Design the lid of the battery bay in a toy robot's back. A child must not open it without a tool, and its fastener may not fall out when it is undone.

Coordinates in mm from the floor under the neck, y rearward, z up. The opening in the rear shell is 53.2 wide from z = 21.5 to 62, narrows to 38.1 at 69.6, and carries on as a 9.2 wide strip to the top of the back. Its seat lies 1.95 below the outer skin, which the lid must continue; the skin's crown is at y = 34.7. Below the lower edge are two slots at x = ±12, 6.4 wide and reaching down to z = 19.8. At x = 0, z = 71.8 the shell has a brass M2 thread, whose 6 wide boss ends at y = 25. Up to z = 73.5 that is the foot of a pocket 7 wide in the seat; above, the seat falls away, and the boss stands up to 2 out of it.

The cell's face is at y = 29. A foam pad of 26 × 14 × 5, centred at z = 44, sticks to the lid and presses on it. Drops of 0.85 m. 200,000 a year.

The lid continues the skin of the shell, so it is moulded in ABS, 1.8 mm thick, with a gap of 0.1 round its edge. That leaves 32.9 − 29 = 3.9 mm at the crown, and less beside it, for the 5 mm pad, which is squeezed by a fifth to a third and still gives way if the cell swells.

Two tabs, 6 mm wide, hook into the slots below, so one screw at the top is enough. The lid is tipped in, tabs first.

To keep the screw captive, the web under its head is only 1.2 mm thick, and its hole is tapped M2 after moulding. The screw has a waist 1.45 mm thick and 2 mm long under its head. Once its thread has been driven through the web, the waist turns freely there, and the screw cannot drop out. Its head sits in a well, and a relief behind the web clears the 6 mm boss.

CAD program (build123d, mm):

```python
"""Back cover."""

import math
from functools import cache
from build123d import *

WALL = 1.8
DRAFT = 0.6  # degrees, on ribs, bosses and bores
SEAM = 0.1  # gap round an inlay
PAST = 1  # how far a body is drawn past its parting before it is trimmed
WELL_D = 4.9
WELL_TUBE_D = 7.2
TORSO_SEAM = 9
BACK = (TORSO_SEAM, 1, 25.7, 35.5, 49.8, 27.6, 42.8, (4.4, 4.4, 2.2, 3), (3.1, 5.2))
COVER = [(0, 21.6), (26.5, 21.6, 4), (26.5, 62, 8), (19, 69.5, 6), (4.5, 69.5, 1), (4.5, 79), (0, 79)]
COVER_SCREW_Z, COVER_SCREW_Y, COVER_FLOOR = 71.8, 26.2, 1.2
CAPTIVE_D = 2
INSERT_SEAT_D = 6
BAY_FLOOR = 23
COVER_TAB_X = 12
COVER_TAB_W = 6
COVER_TAB_H = 1.4


def spot(axis, u, v, w):
    return Vector(*{"X": (w, u, v), "Y": (u, w, v), "Z": (u, v, w)}[axis])


def slope(degrees):
    return math.tan(math.radians(degrees))


def whole(half, smooth=False):
    """A closed outline from its right half."""
    return [*(half if smooth else half[1:-1]), *[(-p[0], *p[1:]) for p in half[-2:0:-1]]]


def oblong(u0, u1, v0, v1, radius=0):
    return [(u0, v0, radius), (u1, v0, radius), (u1, v1, radius), (u0, v1, radius)]


def shifted(points, by, closed=True):
    """The line that runs beside the points, that far to their right."""
    flat = [Vector(p[0], p[1]) for p in points]
    ways = [(b - a).normalized() for a, b in zip(flat, flat[1:] + flat[:1])]
    if not closed:
        ways[-1] = ways[-2]
    out = []
    for k, (p, after) in enumerate(zip(points, ways)):
        before = ways[k - 1] if closed or k else after
        step = (before + after).cross(Vector(0, 0, 1)) * (by / (1 + before.dot(after)))
        radius = p[2] if len(p) > 2 else 0
        out.append((p[0] + step.X, p[1] + step.Y, radius and max(radius + math.copysign(1, before.cross(after).Z) * by, 0.15)))
    return out


def grown(points, by):
    area = sum(a[0] * b[1] - b[0] * a[1] for a, b in zip(points, points[1:] + points[:1]))
    return shifted(points, by if area > 0 else -by)


def contour(axis, points, w, smooth=False):
    """A closed wire: a spline through the points, or lines with rounded corners."""
    at = [spot(axis, p[0], p[1], w) for p in points]
    if smooth:
        return Wire([Edge.make_spline(at, periodic=True)])
    corners = []
    for k, (p, here) in enumerate(zip(points, at)):
        back, on = (at[k - 1] - here).normalized(), (at[(k + 1) % len(at)] - here).normalized()
        radius, half = p[2] if len(p) > 2 else 0, math.acos(max(back.dot(on), -1)) / 2
        middle = here + (back + on).normalized() * (radius / math.sin(half) - radius) if radius else here
        corners.append((here + back * (radius / math.tan(half)), middle, here + on * (radius / math.tan(half)), radius))
    edges = []
    for (start, middle, end, radius), following in zip(corners, corners[1:] + corners[:1]):
        if radius:
            edges.append(Edge.make_three_point_arc(start, middle, end))
        edges.append(Edge.make_line(end, following[0]))
    return Wire(edges)


def prism(axis, points, start, end, draft=0, grow=0, smooth=False):
    """The outline, grown, drawn from start to end along the axis; it narrows on the way by the draft."""
    first = contour(axis, grown(points, grow), start, smooth)
    if not draft:
        return Solid.extrude(Face(first), spot(axis, 0, 0, end - start))
    return Solid.make_loft([first, contour(axis, grown(points, grow - abs(end - start) * slope(draft)), end, smooth)], ruled=True)


def peg(axis, at, d, start, end, draft=0):
    """A round of diameter d at start, which narrows toward end by the draft."""
    plane = Plane(spot(axis, at[0], at[1], start), x_dir=spot(axis, 0.6, 0.8, 0), z_dir=spot(axis, 0, 0, end - start))
    length = abs(end - start)
    return Solid.make_cone(d / 2, d / 2 - length * slope(draft), length, plane) if draft else Solid.make_cylinder(d / 2, length, plane)


def bulge(turn, fullness):
    """A point of the unit superellipse: fullness 2 is round, 5 nearly square."""
    c, s = math.cos(turn), math.sin(turn)
    r = (abs(c) ** fullness + abs(s) ** fullness) ** (-1 / fullness)
    return c * r, s * r


def ring_of(points):
    return Wire([Edge.make_spline(points, periodic=True, parameters=list(range(len(points) + 1)))])


@cache
def dome(sizes, inset=0):
    """A half body that narrows from its parting to a crown, lofted through superellipses."""
    seam, way, depth, half, waist, up, down, (side_n, top_n, bottom_n, crown_n), fullness = sizes
    rings = []
    for s in (-0.1, 0, *[(1 - f ** crown_n) ** (1 / 3) for f in (0.9993, 0.994, 0.978, 0.945, 0.89, 0.81, 0.71, 0.6, 0.48, 0.36, 0.24, 0.12)]):
        size = lambda full, n: (full - inset - slope(1.2) * depth * s) * (1 - max(s, 0) ** n) ** (1 / crown_n)
        units = [bulge((k + 0.5) * math.pi / 16 - math.pi / 2, fullness[not 8 <= k < 24]) for k in range(32)]
        rings.append(ring_of([Vector(size(half, side_n) * u, seam + way * (depth - inset) * s, waist + v * (size(up, top_n) if v > 0 else size(down, bottom_n))) for u, v in units]))
    return Solid.make_loft(rings)


def beyond(axis, place, way):
    """All that lies on one side of a parting."""
    return prism(axis, oblong(-150, 150, -150, 150), place, place + way * 150)


def cover_outline(start, end, grow):
    """Widens toward the back."""
    return prism("Y", whole(COVER), start, end, -DRAFT, grow + (start - 30) * slope(DRAFT))


def cover_tab(x, grow=0):
    return prism("Y", oblong(x - COVER_TAB_W / 2 - grow, x + COVER_TAB_W / 2 + grow, COVER[0][1] - COVER_TAB_H - 2 * grow, COVER[0][1] + 2.2), BAY_FLOOR - 2, 40, DRAFT if grow else -DRAFT)


def insert_seat(grow=0):
    """The end of the insert's boss, which stands whole in the rebate; the cover is relieved over it."""
    return peg("Y", (0, COVER_SCREW_Z), INSERT_SEAT_D + 2 * grow, COVER_SCREW_Y - COVER_FLOOR, BAY_FLOOR - PAST, -DRAFT)


@cache
def make_back_cover():
    at = (0, COVER_SCREW_Z)
    with BuildPart() as cover:
        add(dome(BACK))
        add(dome(BACK, WALL) - peg("Y", at, WELL_TUBE_D - 0.5, COVER_SCREW_Y - COVER_FLOOR, 40, -1), mode=Mode.SUBTRACT)
        add(cover_outline(BAY_FLOOR + SEAM, 40, 0), mode=Mode.INTERSECT)
        for x in (COVER_TAB_X, -COVER_TAB_X):
            tab = (cover_tab(x) & dome(BACK, WALL / 2)) - dome(BACK, WALL + 1.4)
            add(tab - ((cover_tab(x, 1) & beyond("Z", COVER[0][1] + 0.05, -1)) - dome(BACK, WALL + 0.2)))
        add([peg("Y", at, WELL_D - 0.2, COVER_SCREW_Y, 40, -DRAFT), peg("Y", at, CAPTIVE_D, 20, 40), insert_seat(SEAM)], mode=Mode.SUBTRACT)
    return cover.part


result = make_back_cover()
```
